The clear polycarbonate lid of a pressurised cabin is held by twelve screws. Polycarbonate crazes at about 14 MPa, so something has to stand between screw heads and lid.

- Lid: 8 mm thick, radius 94 mm, with 4 mm holes at radius 88.5, every 30°.
- Screws: M3 with 5.7 mm button heads, 1.65 mm high.
- Pressure acts inside a 168 mm seal: 1 bar in flight, 1.5 bar in the proof test.
- The crew looks in from above through a 165 mm opening on the same axis. Don't narrow that view.
- A hull shell lies 6.1 mm above the lid and must not touch the screws.
- Temperatures run from -55 to 30 °C.
- Yearly quantity: one.

At proof pressure the lid is pushed up with 0.15 × π/4 × 168² = 3.3 kN, or 277 N a screw. A bare button head over a 4 mm hole bears on only 13 mm², which gives 21 MPa and would craze the lid.

A continuous ring joins all twelve heads and bears on about 6,000 mm². While the edge is clamped flat, the peak stays near the screws; I estimate 12 MPa there at proof and 9 in flight, so the proof test should end with a look for crazing.

The inner radius is 83 mm, just outside the 82.5 mm view, and the outer edge matches the lid. Aluminium 1.52 mm thick, with the screw heads on it, takes 3.2 of the 6.1 mm above the lid. Its 3.4 mm holes hold the screws central while the lid's larger ones let the plastic shrink in the cold. The flat shape is laser-cut and tumbled.

The model, in build123d:

```python
"""Lid ring. Spreads the screws' load over the polycarbonate: about 9 MPa in flight and 12 at the proof pressure, against 14 for crazing."""

from math import cos, radians, sin
from build123d import *

MEDIUM = 1.52
M3_CLEAR = 3.4
FLANGE_R = 94
LID_SCREWS = 12
LID_SCREW_R = 88.5
LID_RING_R = 83


def polar(r, bearing):
    return r * cos(radians(bearing)), r * sin(radians(bearing))


LID_HOLES = [polar(LID_SCREW_R, k * 360 / LID_SCREWS) for k in range(LID_SCREWS)]

with BuildPart() as part:
    with BuildSketch():
        Circle(FLANGE_R)
        Circle(LID_RING_R, mode=Mode.SUBTRACT)
        with Locations(*LID_HOLES):
            Circle(M3_CLEAR / 2, mode=Mode.SUBTRACT)
    extrude(amount=MEDIUM)

result = part.part
```
